Design the front end of a battery bay: it stops the battery, holds its socket and guides the pack on to it. Datum: on the steel floor, at the middle of the pack's front face; y rearward, z up.

The pack is 114 wide, 156 long and 72 high, weighs 2.6 kg and slides in forward along the floor. Its top edges are rounded to 3 mm radius, its upright edges to 5 mm. The socket's 24 x 10 mm nose points rearward at z = 58.6; its flange takes M3 screws 40 mm apart. The floor has countersunk holes for M4 screws from below at x = ±34, y = -13.

A hand pushes the pack home with 50 N, and a hard stop adds 18 N. Wheel forks leave 122 mm across as far back as y = 7; a computer hangs at z = 83; a circuit board's edge is at y = -33. Dry, indoors. 200 a year.

One bent sheet can be stop, socket panel and guide together, which keeps the socket true to the guides. I use 2 mm DC01, which bends well, laser-cut and zinc plated.

The upright leg is 100 mm wide. If all 68 N act at the socket's height, the bend at its foot sees 68 x 58.6 = 4 N m, or 60 MPa, well within this steel. The foot runs forward, clear of the pack, and is drilled for two M4 clinch nuts, since 2 mm is thin for an M4 thread.

The leg has a 24.6 x 10.6 mm opening for the nose and two M3 threads. Above the pack, a hood reaches 52 mm rearward with 0.5 mm of play. Its last 36 mm widen and carry side tabs, 20 mm deep, also 0.5 mm from the pack, so it is aligned before the plug meets. The top is at z = 74.5, below the computer.

The model, in build123d:

```python
"""Battery strap. The front of the battery's bay: its stop, with the socket, and a hood with side guides."""

import math
from build123d import *

SIDES = (1, -1)  # left, right
WALL = 3  # formed ABS covers
CLINCH_NUT = {4: (5.4, 7.9), 5: (6.4, 8.7)}  # hole and body of self-clinching nuts
PLATE, STOUT, LIGHT = 5, 3, 2  # sheet thicknesses
BASE_ROWS = [(37, 178, -184, 173, 42, 10, 8), (97, 183, -187, 186, 42, 10, 8), (157, 186, -189, 191, 42, 10, 8)]
BASE_LOW = BASE_ROWS[0][0]
BASE_PLATE_Z = BASE_LOW + WALL
BED = BASE_PLATE_Z + PLATE
BATTERY, BATTERY_Y, BATTERY_PLAY = (114, 156, 72), 87, 0.5  # it slides in from the rear, on to its socket
BATTERY_FRONT = BATTERY_Y - BATTERY[1] / 2
STRAP_WIDE, STRAP_FOOT, STRAP_REACH, STRAP_WING, STRAP_TAB = 100, 18, 52, 36, 20
STRAP_SCREWS = [(34, BATTERY_FRONT - 13)]
SOCKET_NOSE = (24, 10, 10)
SOCKET_HOLES = 40
SLED_TOP = BED + STOUT
BOARD_T = 1.6
BOARD_LIFT = 50


def tan(degrees):
    return math.tan(math.radians(degrees))


def both(points):
    """Each point, and its twin on the other side."""
    return [(s * p[0], *p[1:]) for s in SIDES for p in points]


ABOVE = (Align.CENTER, Align.CENTER, Align.MIN)


def outline(*corners):
    """A face through corners (u, v) or (u, v, radius)."""
    spots, ends, edges = [Vector(c[0], c[1]) for c in corners], [], []
    for k, (p, corner) in enumerate(zip(spots, corners)):
        r = corner[2] if len(corner) > 2 else 0
        a, b = (spots[k - 1] - p).normalized(), (spots[(k + 1) % len(spots)] - p).normalized()
        half = math.radians(a.get_angle(b)) / 2
        ends.append((p + a * (r / math.tan(half)), p + (a + b).normalized() * (r / math.sin(half) - r), p + b * (r / math.tan(half))) if r else (p,))
    for here, after in zip(ends, ends[1:] + ends[:1]):
        if len(here) == 3:
            edges.append(Edge.make_three_point_arc(*here))
        if (after[0] - here[-1]).length > 1e-6:
            edges.append(Edge.make_line(here[-1], after[0]))
    face = Face(Wire(edges))
    return face if face.normal_at().Z > 0 else -face


def rounded(size, r, centre=(0, 0), grow=0):
    w, h = size[0] / 2 + grow, size[1] / 2 + grow
    return outline(*[(centre[0] + a * w, centre[1] + b * h, r + grow) for a, b in ((1, -1), (1, 1), (-1, 1), (-1, -1))])


def flange(a, b, up, reach, t, shape=None):
    """A right-angle bend of radius t along the edge a to b, and its leg, which rises along up to reach."""
    a, b, up = Vector(a), Vector(b), Vector(up)
    plane = Plane(a, (b - a).cross(up).normalized(), a - b)
    section = outline((0, 0), (0, -t), (2 * t, -t, 2 * t), (2 * t, reach), (t, reach), (t, 0, t))
    return Solid.extrude(plane * section, b - a)


def drilled(points, d, z=0, depth=400, sink=0, point=False):
    """Holes down from z, as a list of cutters."""
    corners = [(0, 0), (0, -depth - point * d / 2 / tan(59)), (d / 2, -depth)]
    corners += [(d / 2, (d - sink) / 2), (sink / 2, 0)] if sink else [(d / 2, 0)]
    hole = Solid.revolve(Plane.XZ * outline(*corners), 360, Axis.Z)
    return [Pos(p[0], p[1], z) * hole for p in points]


BOARD_Z = SLED_TOP + BOARD_LIFT
PLUG_Z = BOARD_Z + BOARD_T + 4

t, under = LIGHT, BATTERY[2] + BATTERY_PLAY
edge, wing = BATTERY[0] / 2 + BATTERY_PLAY - t, STRAP_REACH - STRAP_WING / 2
side_view = outline((-t - STRAP_FOOT, 0), (0, 0, 2 * t), (0, under, t), (STRAP_REACH, under), (STRAP_REACH, under + t), (-t, under + t, 2 * t), (-t, t, t), (-t - STRAP_FOOT, t))
leg = Plane.XZ.offset(t).location * Pos(0, PLUG_Z - BED)
with BuildPart() as part:
    extrude(Plane.YZ * side_view, STRAP_WIDE / 2, both=True)
    with Locations((0, wing, under)):
        Box(2 * edge, STRAP_WING, t, align=ABOVE)
    for s in SIDES:
        add(flange((s * edge, wing + s * STRAP_WING / 2, under), (s * edge, wing - s * STRAP_WING / 2, under), (0, 0, -1), STRAP_TAB, t))
    add(drilled(both([(x, y - BATTERY_FRONT) for x, y in STRAP_SCREWS]), CLINCH_NUT[4][0], t), mode=Mode.SUBTRACT)
    extrude(leg * rounded(SOCKET_NOSE, 2, grow=0.3), -t, mode=Mode.SUBTRACT)
    add([leg * hole for hole in drilled(both([(SOCKET_HOLES / 2, 0)]), 3, 0, t)], mode=Mode.SUBTRACT)

result = part.part
```
